This part turns a stepper-driven screw's rotation into the travel of a small indoor stage, at 30 N and 1,200 rpm, with 45 N peaks. The screw is right-handed with one 2 mm start, 7.95 mm over its crests and 5.5 mm at the root, with a 30° thread angle and grooves 0.64 mm wide at the floor; it is greased. Measured from the axis and the carriage's seating face, the carriage has an 11.5 mm through bore and M3 threads at ±7.2, ±4 mm. The guide lies 8 mm below the axis. The seating face is the floor of a round pocket, 3.2 mm deep and 22.5 mm across, which is open toward the guide and has a flat top 8.05 mm above the axis, with 2.25 mm corner radii. Axial play must stay below 0.1 mm, yet the screw may run up to 0.15 mm off line. Screws vary a little from lot to lot, and the yearly need is 2,000.

Play and misalignment pull against each other. I cut the thread for 0.084 mm of axial play, which gives 0.084 / (2 x tan 15°) = 0.16 mm sideways, just enough for the screw's offset.

Acetal suits the greased sliding. About 6.6 full turns give 142 mm² of flank, so 30 N presses with 0.21 MPa. At 0.44 m/s that is 0.09 MPa m/s, against about 0.3 for greased acetal. Turning from bar lets the thread follow each lot of screws, and cutting pilot and thread in one chucking keeps them on one axis.

The 11.48 mm pilot is 4 mm long; beyond it the barrel drops to 11.3 mm and enters the bore freely. The flange is 22 mm across and 3.5 mm thick, with flats 15.6 mm apart that clear the guide by 0.2 mm. Its 3.5 mm holes leave the centring to the pilot. Both mouths are countersunk past the thread's root.

CAD program (CadQuery, mm):

```python
"""Nut. z = 0 is the flange's outer face and the barrel points to +z; the carriage's seating face is at z = 3.5."""

import math
import cadquery as cq

WIDTH = 30
LEAD_IN = 0.3  # chamfer at the barrel's end, and length of the taper behind the pilot
M3 = 3
LEAD = 2
NUT_MINOR, NUT_MAJOR, NUT_MOUTH = 6, 8.5, 8.7  # both ends are countersunk past the thread's root
THREAD_ANGLE = 30
NUT_TIP = 0.64
FLANGE_D = 22
FLANGE_FLATS = 15.6
FLANGE_R = 2
FLANGE_T, NUT_L, BARREL_D = 3.5, 16, 11.3
NUT_PILOT_D = 11.48
NUT_PILOT_L = 4
NUT_PLAY = 0.25  # a side, round the flange and its screws
NUT_X, NUT_Z = 14.4, 8
NUT_HOLE = M3 + 2 * NUT_PLAY


def slope(degrees):
    return math.tan(math.radians(degrees))


def thread_groove(floor_d, mouth_d, tip, length):
    """The trapezoidal groove, from its floor to a little past the crests, with a spare turn at each end."""
    floor, mouth = floor_d / 2, mouth_d / 2 + math.copysign(0.1, mouth_d - floor_d)
    narrow = tip / 2
    wide = narrow + abs(mouth - floor) * slope(THREAD_ANGLE / 2)
    turns = math.ceil(length / LEAD) + 2
    helix = cq.Wire.makeHelix(LEAD, turns * LEAD, floor)
    return (
        cq.Workplane("XZ")
        .polyline([(floor, -narrow), (mouth, -wide), (mouth, wide), (floor, narrow)])
        .close()
        .sweep(cq.Workplane(obj=helix), isFrenet=True)
        .translate((0, 0, -LEAD))
    )


groove = thread_groove(NUT_MAJOR, NUT_MINOR, NUT_TIP, NUT_L)

flange = (
    cq.Workplane("XY")
    .circle(FLANGE_D / 2)
    .extrude(FLANGE_T)
    .intersect(cq.Workplane("XY").rect(WIDTH, FLANGE_FLATS).extrude(FLANGE_T))
    .edges("|Z")
    .filter(lambda e: abs(e.Center().y) > 1)
    .fillet(FLANGE_R)
    .faces(">Z")
    .workplane(origin=(0, 0, 0))
    .rarray(NUT_X, NUT_Z, 2, 2)
    .hole(NUT_HOLE)
)

barrel = (
    cq.Workplane("XZ")
    .polyline(
        [
            (0, 0),
            (NUT_PILOT_D / 2, 0),
            (NUT_PILOT_D / 2, FLANGE_T + NUT_PILOT_L),
            (BARREL_D / 2, FLANGE_T + NUT_PILOT_L + LEAD_IN),
            (BARREL_D / 2, NUT_L - LEAD_IN),
            (BARREL_D / 2 - LEAD_IN, NUT_L),
            (0, NUT_L),
        ]
    )
    .close()
    .revolve(360, (0, 0), (0, 1))
)

sink = (NUT_MOUTH - NUT_MINOR) / 2
bore = (
    cq.Workplane("XZ")
    .polyline(
        [
            (0, 0),
            (NUT_MOUTH / 2, 0),
            (NUT_MINOR / 2, sink),
            (NUT_MINOR / 2, NUT_L - sink),
            (NUT_MOUTH / 2, NUT_L),
            (0, NUT_L),
        ]
    )
    .close()
    .revolve(360, (0, 0), (0, 1))
)

nut = flange.union(barrel).cut(bore).cut(groove)

result = nut.solids().sort(lambda s: -s.Volume())[0]
```
